A robot's forearm tube has to be joined to its cast elbow so that the joint can be unscrewed for service, at 3,000 a year. Measured along the forearm from the elbow's end face, the casting offers an 80 mm bore, 11 mm deep, with eight radial M4 x 12 screws 5.5 mm inside, whose tips end 32.55 mm from the axis; a rubber band lies on its 89.6 mm neck, and the tube begins 4 mm outside, 76 mm across with a 71.5 mm seat 21 mm deep and one countersunk M3 x 6 screw 10 mm from its end, midway between two M4 screws, whose tip ends 31.75 mm from the axis. The joint takes 250 N m of bending in a sudden stop, and wires run through the middle.

One turned piece can serve both sides: a spigot for the screws and a plug for the adhesive. I turn it from thick 6061-T6 tube with a straight 62 mm bore.

The spigot is 79.94 mm across and 10.5 mm long. Its 9 mm wall gives the M4 screws about 7.4 mm of thread, and their tips stop 1.55 mm short of the bore, away from the wires. If the screws alone took the bending, the worst would carry 4 x 250 / (8 x 0.08) = 1.6 kN; in fact the collar's face helps.

The 90 mm collar bears on the casting, closes the end of the band's seat and tapers to the tube's 76 mm. The plug is 71.4 mm across and 20 mm long. Bending shears its bond by about 250,000 / (π x 35.7² x 20) = 3 MPa, modest for a structural epoxy.

The M3 x 6 screw sets the bore. A 65 mm bore would do for the M4 screws, but the M3's tip would stand 32.5 - 31.75 = 0.75 mm into it, where a slack wire could rub on it. With 62 mm the tip ends 31.75 - 31 = 0.75 mm short of the bore, and the screw has about 3.9 mm of thread in the plug. The thicker wall adds about 27 g.

The model, in build123d:

```python
"""Elbow tube end."""

import math
from types import SimpleNamespace as Sizes
from build123d import *

EDGE = 0.5  # lead-in chamfers, and cut edges that a hand meets
BOND = 0.1
NECK_STEP = 1.2  # a neck lies this far under its link's skin
LARGE_NECK = Sizes(name="Large", d=116, length=11, bore=104, play=0.12, screw=4, screw_length=12, count=12, pocket=87)
ELBOW_NECK = Sizes(name="Elbow", d=92, length=11, bore=80, play=0.06, screw=4, screw_length=12, count=8, pocket=62)
UPPER_TUBE = Sizes(d=86, wall=2.5, seat=81.5, lap=25)  # wall, seat and bonded lap
FORE_TUBE = Sizes(d=76, wall=2.5, seat=71.5, lap=20)  # wall, seat and bonded lap
UPPER_END = Sizes(neck=LARGE_NECK, tube=UPPER_TUBE, collar=116, flare=24, bore=74)
ELBOW_END = Sizes(neck=ELBOW_NECK, tube=FORE_TUBE, collar=90, flare=4, bore=62)  # as the neck's pocket; keeps the tube screw's tip off the wires
COLLAR_T = 2
TUBE_SCREW_Z = 10


def section(*corners, plane=Plane.XZ):
    """Half section through (diameter, height) corners; a third number chamfers that corner, or rounds it if negative."""
    with BuildSketch(plane) as sketch:
        with BuildLine():
            Polyline(*[(c[0] / 2, c[1]) for c in corners], close=True)
        make_face()
        for d, z, size in (c for c in corners if len(c) == 3):
            corner = sketch.vertices().sort_by_distance((d / 2, z))[0]
            chamfer(corner, size) if size > 0 else fillet(corner, -size)
    return sketch.sketch


def polar(r, angle, z=0):
    return (r * math.cos(math.radians(angle)), r * math.sin(math.radians(angle)), z)


def bolt_circle(pcd, count, z=0):
    """Even places on a circle, half a step off the x axis."""
    return [polar(pcd / 2, (k + 0.5) * 360 / count, z) for k in range(count)]


def ring_screws(neck, mouth):
    """The radial screws round a neck: planes on its skin that look outward. mouth lies on the neck's end face."""
    places = bolt_circle(neck.d - 2 * NECK_STEP, neck.count, -neck.length / 2)
    return [Plane(mouth.location * Plane(p, x_dir=(0, 0, 1), z_dir=(p[0], p[1], 0)).location) for p in places]


DOWN = (Align.CENTER, Align.CENTER, Align.MAX)


def spigot_threads(neck, mouth):
    """The radial threads in a spigot that stands in a neck."""
    with BuildPart() as holes:
        with Locations(*ring_screws(neck, mouth)):
            Cylinder(neck.screw / 2, (neck.d - neck.pocket) / 2, align=DOWN)
    return holes.part


def tube_screw_seat(tube, z):
    return Plane((tube.d / 2, 0, z), x_dir=(0, 0, 1), z_dir=(1, 0, 0))


e = ELBOW_END

neck, tube = e.neck, e.tube
low, top, spigot, plug = 0.5 - neck.length, e.flare + tube.lap, neck.bore - neck.play, tube.seat - BOND
if e is UPPER_END:
    flare = [(e.collar, COLLAR_T), (tube.d, e.flare - 7, -16), (tube.d, e.flare)]
    inside = [(e.bore, e.flare / 2), (neck.pocket, 2)]
elif e is ELBOW_END:
    flare, inside = [(e.collar, 1), (tube.d, e.flare)], []
else:
    flare, inside = [(tube.d, e.flare)], [(e.bore, e.flare + 4), (neck.pocket, 0)]
with BuildPart() as part:
    revolve(section((neck.pocket, low, EDGE), (spigot, low, EDGE), (spigot, 0), (e.collar, 0), *flare, (plug, e.flare),
                    (plug, top, 1), (e.bore, top, EDGE), *inside), Axis.Z)
    add(spigot_threads(neck, Plane.XY), mode=Mode.SUBTRACT)
    with Locations(tube_screw_seat(tube, e.flare + TUBE_SCREW_Z)):
        Cylinder(1.5, 8, align=DOWN, mode=Mode.SUBTRACT)

result = part.part
```
